Please design the bezel round the camera window in a robot's chest door. It has to hold a flat round pane, 80 mm in diameter and 3 thick, and hide the cut edge of the door.

The door is 3 mm plastic with an 86.2 mm hole. Its face isn't flat: to each side it falls back by 22 mm at 180 mm from the middle, growing with the square of the distance. A depth camera looks through from behind, tilted downward, so leave it as wide a view as you can. The pane must lie below the bezel's face, where a passing bag won't scratch it.

It is near eye level for a seated visitor and gets wiped every day. There is no load beyond a knock. 100 pieces a year.

It is a round part on show, so I turn it from 6061 and polish it. Metal keeps its edge under daily wiping, where paint would wear through.

An 86 mm spigot, 8.2 mm long, passes the door and, with 0.2 mm of adhesive under the flange, ends 5 mm behind it. In the hole the adhesive grips only the door's 3 mm. That is π × 86 × 3, or about 810 mm², and at a modest 1 N/mm² it holds some 800 N, plenty for a knock. The flange is 92 mm across and covers the hole's edge by about 3 mm. Its outer corner is bevelled by 2 mm, so a bag slides off.

The pane drops into an 80.2 mm seat, 4 mm deep, and so lies 1 mm below the face. It rests on a 3 mm lip, which leaves the camera a clear opening of 74.2 mm. Nothing in the ring's shape keeps the pane from falling out forward, so it is glued in round its edge.

One compromise remains. The flange is flat and the door is crowned, so at its left and right edges the flange stands about 1.6 mm off. A bead of adhesive has to close that gap. A fitted flange would need milling.

The part in OpenSCAD (millimetres):

```openscad
// Port ring.

$fn = 180;

GLUE = 0.1;
PORT_D = 92;
PORT_HOLE = 86;
PORT_PANE = 80;

lead_in = 0.5;

module port_ring() {
    pane = PORT_PANE / 2 + GLUE;
    hole = PORT_HOLE / 2;
    r = PORT_D / 2;

    // A half section (radius, z), drawn anticlockwise, with its outside corners chamfered.
    rotate_extrude()
        polygon([
            [pane - 3, -8 + lead_in], [pane - 3 + lead_in, -8],
            [hole - lead_in, -8], [hole, -8 + lead_in],
            [hole, 0.2],
            [r - lead_in, 0.2], [r, 0.2 + lead_in],
            [r, 2],
            [r - 2, 4],
            [pane + lead_in, 4], [pane, 4 - lead_in],
            [pane, 0],
            [pane - 3 + lead_in, 0], [pane - 3, -lead_in]
        ]);
}

port_ring();
```
